Design the manifold that joins six vacuum zones of a router table to one suction hose. 120 a year.

Positions are along its length, from the middle.
- On top: six PVC ball valves with 32 mm spigots and a 26 mm bore, at ±75, ±225 and ±375 mm. The spigots end 30 mm above the manifold's axis.
- On top at 0: a vacuum gauge with a 13 mm stem.
- On the right side, seen from the minus end with the valves up, at -450 mm: a PVC outlet pipe, 50 mm outside and 45 mm bore.
- Two pipe clips, 24 mm wide, hold it at ±300 mm.
- Both ends are closed by bought caps that reach 30 mm over it.
- Vacuum of 22 kPa; all six zones may be open at once, and it must not throttle them.
- Joints must be airtight without upkeep. Air carries fine wood dust.

Valves and outlet are PVC, so a length of PVC pipe lets every joint but the gauge's be cemented, with no seals to age. The gauge's stem is glued in. Pipe of 75 mm with a 5.6 mm wall has a bore of 63.8 mm, or 3,197 mm². That equals the six valve bores together (6 x 531 = 3,186 mm²) and is twice the outlet's 1,590 mm², so the header is never the narrow point. The wall gives the cement a ring round each spigot, 5.6 mm deep on the pipe's top line but only 3.9 mm at the two sides, where the pipe curves down and the spigot ends within the wall. Against 22 kPa it is far stronger than needed.

The length is 1,080 mm. The outlet hole ends 65 mm from the pipe's end, clear of the cap's 30 mm.

The pipe is sawn, then drilled through one wall only: six 32 mm holes and the gauge's 13 mm hole in one line, and the 50 mm outlet a quarter turn away. The clips fall between valve holes.

The part in CadQuery (millimetres):

```python
"""Header. It stands on z = 0, so the brief's middle is at z = 540 and its plus end is up. The brief's top faces -y; its outlet, here called INLET, faces +x."""

import cadquery as cq

PORT_D = 32
HEADER_D = 75
HEADER_WALL = 5.6
HEADER_L = 1080
VALVES = 6
VALVE_PITCH = 150
INLET_D = 50
INLET_Y = -450

top = cq.Workplane("XZ", origin=(0, -HEADER_D / 2, HEADER_L / 2))
ports = top.rarray(1, VALVE_PITCH, 1, VALVES).circle(PORT_D / 2).extrude(-12)
middle_hole = top.circle(13 / 2).extrude(-8)
inlet = (
    cq.Workplane("YZ", origin=(HEADER_D / 2, 0, INLET_Y + HEADER_L / 2))
    .circle(INLET_D / 2)
    .extrude(-20)
)

length = (
    cq.Workplane("XY")
    .circle(HEADER_D / 2)
    .circle(HEADER_D / 2 - HEADER_WALL)
    .extrude(HEADER_L)
    .cut(ports)
    .cut(middle_hole)
    .cut(inlet)
)

result = length
```
